When a sprayer drives home empty, its plastic tank hops on its rubber pads. Four small ties to the deck should stop that. The pads carry the weight and the tank's floor takes the thrust, so neither is your concern.

Datum: the M8 bolt through the deck's side tube. The tank has an M8 insert 79 mm straight above it. Mouldings differ, so expect 2 mm up or down. A spacer on the insert takes up the sideways offset between the two seats: 9 mm at the rear pair of ties, 42 mm at the front pair.

The empty tank with its fittings weighs about 20 kg, and bumps reach 3 g. Mechanics take the ties off to reach the batteries. Spray chemicals drip on them. Yearly: 1,200.

The spacer leaves no offset, so a flat strip does the job. It is laser-cut from 3 mm S235, 28 mm wide and 107 mm long, with 5 mm corners.

The upper hole is a plain 9 mm. The lower one is an upright slot, 9 x 13 mm, which takes up the 2 mm of scatter either way. The bolts' clamping then holds the height that the tank has found.

At 3 g the tank pulls with 600 N, or 150 N on each strap. Beside the upper hole 19 x 3 = 57 mm² remains, so the plain tension is under 3 MPa. Bending counts for more. At the front pair the strap's middle stands 42 + 1.5 = 43.5 mm out from the insert's face, and the tank's soft wall may leave the whole moment to the strap: 150 x 43.5 = 6,525 N mm. Just below the spacer the section is 28 x 3² / 6 = 42 mm³, which gives about 155 MPa, and S235 yields at 235. So 3 mm holds, but load sets the thickness: a 2 mm strap would reach about 345 MPa and bend for good.

The straps are handled at service, so the blanks are tumbled to take off the sharp edges. They are bolted and not welded, so they can be zinc-plated in bulk.

The part in FreeCAD (millimetres):

```python
"""Tank strap. Keeps the empty tank from hopping; the pads carry its weight and the sump its thrust. The slot takes up the moulding's scatter.
y points up; the bolt through the deck's side tube lies at y = 417, not at the origin."""

import FreeCAD as App
import Part
from FreeCAD import Vector

DECK_Z = 417
STRAP_Z = 496
STRAP_T = 3
CLEAR = {3: 3.2, 5: 5.5, 6: 6.6, 8: 9, 10: 11, 12: 13}  # clearance holes


def circles(d, centres):
    """Round holes."""
    return [Part.makeCylinder(d / 2, STRAP_T, Vector(x, y, 0)) for x, y in centres]


def slot(length, d, x, y):
    """Upright slot, length between the centres of its ends."""
    r = d / 2
    low = y - length / 2
    high = y + length / 2
    edges = [
        Part.LineSegment(Vector(x + r, low, 0), Vector(x + r, high, 0)).toShape(),
        Part.Arc(Vector(x + r, high, 0), Vector(x, high + r, 0), Vector(x - r, high, 0)).toShape(),
        Part.LineSegment(Vector(x - r, high, 0), Vector(x - r, low, 0)).toShape(),
        Part.Arc(Vector(x - r, low, 0), Vector(x, low - r, 0), Vector(x + r, low, 0)).toShape(),
    ]
    return Part.Face(Part.Wire(edges)).extrude(Vector(0, 0, STRAP_T))


part = Part.makeBox(28, STRAP_Z - DECK_Z + 28, STRAP_T, Vector(-14, DECK_Z - 14, 0))
corners = [e for e in part.Edges if abs(e.CenterOfMass.z - STRAP_T / 2) < 0.01]
part = part.makeFillet(5, corners)

for hole in circles(CLEAR[8], [(0, STRAP_Z)]):
    part = part.cut(hole)
part = part.cut(slot(4, CLEAR[8], 0, DECK_Z))

result = part
Part.show(result)
```
